Thirty capped tubes, 10.8 mm across under a 13 mm rim, up to 40 mm long overall and 2.8 g when filled, must spin in one ring at 14,000 rpm, with at least 18,000 x g at their bottoms. Measured from the 36 mm shoulder of a stainless hub, the body sits on the hub's 28.06 mm cylinder, below a circlip 8 mm up; a lid with a flat underside from 71 to 79 mm radius closes 35.4 mm up, on an O-ring of 148 x 2.5 mm; fixed parts begin 17 mm below, and the bowl's radius is 135 mm. The body is lifted out by hand and autoclaved at 121 °C, must stay tight on the hub both there and at speed, and is needed 2,000 times a year.

Thirty 13 mm rims in one ring need a radius of 6.5 / sin 6° = 62 mm, so the bores' mouths lie at 65 mm. Leaning 45°, the 11 mm bores reach out to 95 mm: 1,466² x 0.095 / 9.81 = 20,800 x g. They are 40.8 mm deep, so tubes hang by their rims.

At 98.5 mm radius, a free hoop carries 2,810 x 144² = 58 MPa, and round holes may triple that to 175 MPa. I therefore forge 7075-T6, which yields at about 500 MPa, then turn, drill, hard anodise and balance it.

Flank and underside run parallel to the bores, leaving at least 3.1 mm outside them and 2.3 mm beneath, which keeps the rim light. An 8 mm web holds the hub in a 28 mm bore, 0.06 mm tight. The autoclave loosens that by about 6 x 10⁻⁶ x 100 x 28 = 0.017 mm. The grip at speed needs testing.

CAD program (CadQuery, mm):

```python
"""Rotor, its axis on Z; the hub's shoulder, the brief's datum, lies at z = 17."""

import cadquery as cq

HUB_SEAT = 28
PLACES, BORE_D, BORE_DEPTH, BORE_ANGLE, MOUTH = 30, 11, 37.5, 45, (65, 0, 38)  # tube 1.5 hole
SEAL_D = 148
SEAL_GROOVE = (3.4, 1.5)
RIM_Z = 52


def outline(*corners):
    """A face through corners (u, v) or (u, v, radius)."""
    points = [c[:2] for c in corners]
    s = cq.Sketch().polygon(points + points[:1])
    for u, v, r in (c for c in corners if len(c) == 3):
        s.reset().vertices(cq.selectors.NearestToPointSelector((u, v, 0))).fillet(r)
    return s.reset()


def turned(*corners):
    """A body of revolution about Z from corners (r, z) or (r, z, radius)."""
    return cq.Workplane("XZ").placeSketch(outline(*corners)).revolve(360, (0, 0, 0), (0, 1, 0))


SEAL_R = SEAL_D / 2 + 0.2  # the O-ring is stretched over the groove's inner wall
ROTOR_WELL = [(72, RIM_Z), (72, 45, 2), (58, 31), (58, 25, 3), (HUB_SEAT / 2, 25)]
ROTOR_UNDER = [(88, 4), (75, 17, 8), (HUB_SEAT / 2, 17)]
ROTOR_FLANK = [(80, RIM_Z, 0.5), (80, 36, 8), (98.5, 17.5, 6), (98.5, 10, 3), (92.5, 4)]

r = BORE_D / 2
body = turned(*ROTOR_FLANK, *ROTOR_UNDER, *reversed(ROTOR_WELL))

groove = (
    cq.Workplane("XY", origin=(0, 0, RIM_Z - SEAL_GROOVE[1]))
    .circle(SEAL_R + SEAL_GROOVE[0])
    .circle(SEAL_R)
    .extrude(SEAL_GROOVE[1])
)

bore = turned(
    (0, 1), (r + 0.5, 1), (r + 0.5, 0), (r, -0.5), (r, -BORE_DEPTH), (0, -BORE_DEPTH - 0.6 * r)
).rotate((0, 0, 0), (0, 1, 0), -BORE_ANGLE)
bores = (
    cq.Workplane("XY", origin=(0, 0, MOUTH[2]))
    .polarArray(MOUTH[0], 0, 360, PLACES)
    .eachpoint(lambda loc: bore.val().moved(loc))
)

result = body.cut(groove).cut(bores)
```
